People who sit at this bench will put their feet on the bar you are designing. It runs across the stand near the floor and is carried at its ends by two arms of 40 mm square tube that go straight back from it.

The outer faces of the arms are 1,378.8 mm apart, and the bar may not reach beyond them, as the stand's side rails are right there. Top and bottom must be level with the arms, and no open tube end may be left to catch dirt or shoes. It has to carry 200 N at any point and sag less than 3 mm. Expect scuffing, wet mopping and ethanol drips. One to a bench, 600 a year.

Sag decides here, since the bar spans 1,338.8 mm between the arms' centrelines. Square tube of 40 x 40 x 1.5 in S235 has a second moment of about 55,000 mm⁴. With 200 N in the middle it sags 0.9 mm and reaches 200 x 1,338.8 / 4 / 2,750 = 24 MPa. A thicker wall would only add weight.

The tube is sawn from stock to 1,378.8 over its front face and mitred at both ends, with the short side to the rear, where the arms join. The mitres leave no open ends and keep all faces level.

It has no holes at all: the arms hold it by welds alone, so nothing loosens underfoot. Powder coating after welding covers bar and arms together; shoes will wear it in time.

CAD program (CadQuery, mm):

```python
"""Foot rail."""

import cadquery as cq

WIDTH = 1460
TUBE, TUBE_WALL, TUBE_R = 40, 1.5, 3
NUT_HEAD = 0.6
END_X = (WIDTH - TUBE) / 2
LINK_X = END_X - TUBE - NUT_HEAD

length = 2 * LINK_X + TUBE
bore = TUBE - 2 * TUBE_WALL

# square tube, with spare length for the mitres
inner = (
    cq.Workplane("XY")
    .box(length + TUBE, bore, bore)
    .edges("|X")
    .fillet(TUBE_R - TUBE_WALL)
)
bar = (
    cq.Workplane("XY")
    .box(length + TUBE, TUBE, TUBE)
    .edges("|X")
    .fillet(TUBE_R)
    .cut(inner)
)

# 45 degree mitres, long side at -Y
mitred = (
    cq.Workplane("XY")
    .polyline([
        (-LINK_X - TUBE, -TUBE),
        (LINK_X + TUBE, -TUBE),
        (LINK_X - TUBE, TUBE),
        (-LINK_X + TUBE, TUBE),
    ])
    .close()
    .extrude(TUBE, both=True)
)

result = bar.intersect(mitred)
```
